- This cap closes the top of an ejector head. It holds the wafer's tape down by vacuum while a needle lifts one die.
- Datum: the head's shoulder, 24 mm across.
- The head has an M20x1 thread from 2 to 8 mm up. Below it is an 18.2 mm neck with an 18 x 1.5 O-ring.
- With the head raised, the tape's underside is 16 mm up. Suction must act all round the needle, within 5 mm of it.
- Needle: 0.7 mm thick, on the axis, tip resting at 15.5 mm, straying up to 0.07 mm.
- The needle's return spring, 7 mm outside, presses up against the cap at 14.5 mm with up to 4 N.
- Vacuum: 70 kPa below ambient.
- A keeper plate with 25.5 mm holes is lowered over the caps.
- A camera with coaxial light looks down on the sawn wafer, whose tape is clear.
- 600 a year, five per machine.

Spring and tape set the top: its inside is at 14.5 mm and its outside at 16 mm, so it is 1.5 mm thick. Vacuum loads it with 0.07 N/mm² x π x 10² = 22 N, which is little for steel of that thickness.

The cap is turned from 303 bar, which stands wiping and does not rust. It is blackened, so that it throws less of the camera's light back through the saw cuts.

Seven 1 mm holes go through the top. The middle one leaves the needle 0.15 mm all round. The other six lie on an 8 mm circle and hold the tape about it. The rim is rounded by 0.8 mm, as the cap comes up against stretched tape.

At the mouth the bore opens to 20.6 mm for 2.5 mm. That leaves 1.2 mm for the 1.5 mm O-ring, a squeeze of 20%, and keeps the thread off it. The outside is 24 mm, flush with the head, and passes the keeper.

The model, in build123d:

```python
"""Ejector cap."""

from math import cos, radians, sin
from build123d import *

def polar(r, angle):
    return r * cos(radians(angle)), r * sin(radians(angle))


UP = (0, 0, 1)
REAR = (1, 0, 0)
LEFT = (0, 1, 0)
AXES = {"X": REAR, "Y": LEFT, "Z": UP}
ADD = Mode.ADD
CUT = Mode.SUBTRACT


def across(axis, level):
    return {"X": Plane.YZ, "Y": Plane.XZ, "Z": Plane.XY}[axis].offset(-level if axis == "Y" else level)


def rod(d, span, mode=ADD, axis="Z", at=((0, 0),)):
    """Round bosses or, cut, holes."""
    with BuildSketch(across(axis, min(span))) as section:
        with Locations(*at):
            Circle(d / 2)
    extrude(section.sketch, max(span) - min(span), dir=AXES[axis], mode=mode)


def outline(plane, points):
    """A closed sketch: (u, v) is a corner, (u, v, r) a rounded one, (u, v, -c) a chamfered one, ("arc", u, v) a point on the arc between its neighbours."""
    with BuildSketch(plane) as section:
        with BuildLine():
            for before, point, after in zip(points[-1:] + points[:-1], points, points[1:] + points[:1]):
                if point[0] == "arc":
                    ThreePointArc(before[:2], point[1:], after[:2])
                elif after[0] != "arc":
                    Line(point[:2], after[:2])
        make_face()
        for u, v, r in [point for point in points if len(point) == 3 and point[0] != "arc"]:
            (fillet if r > 0 else chamfer)(section.vertices().sort_by_distance((u, v, 0))[0], abs(r))
    return section.sketch


def turned(points, mode=ADD):
    """A profile of (radius, z), revolved about z."""
    revolve(outline(Plane.XZ, points), Axis.Z, mode=mode)


with BuildPart() as part:
    turned([(10.3, 0, -0.3), (12, 0), (12, 16, 0.8), (0, 16), (0, 14.5), (10, 14.5), (10, 2.5), (10.3, 2.5)])
    rod(1, (14.5, 16), CUT, at=[(0, 0), *(polar(4, a) for a in range(0, 360, 60))])

result = part.part
```
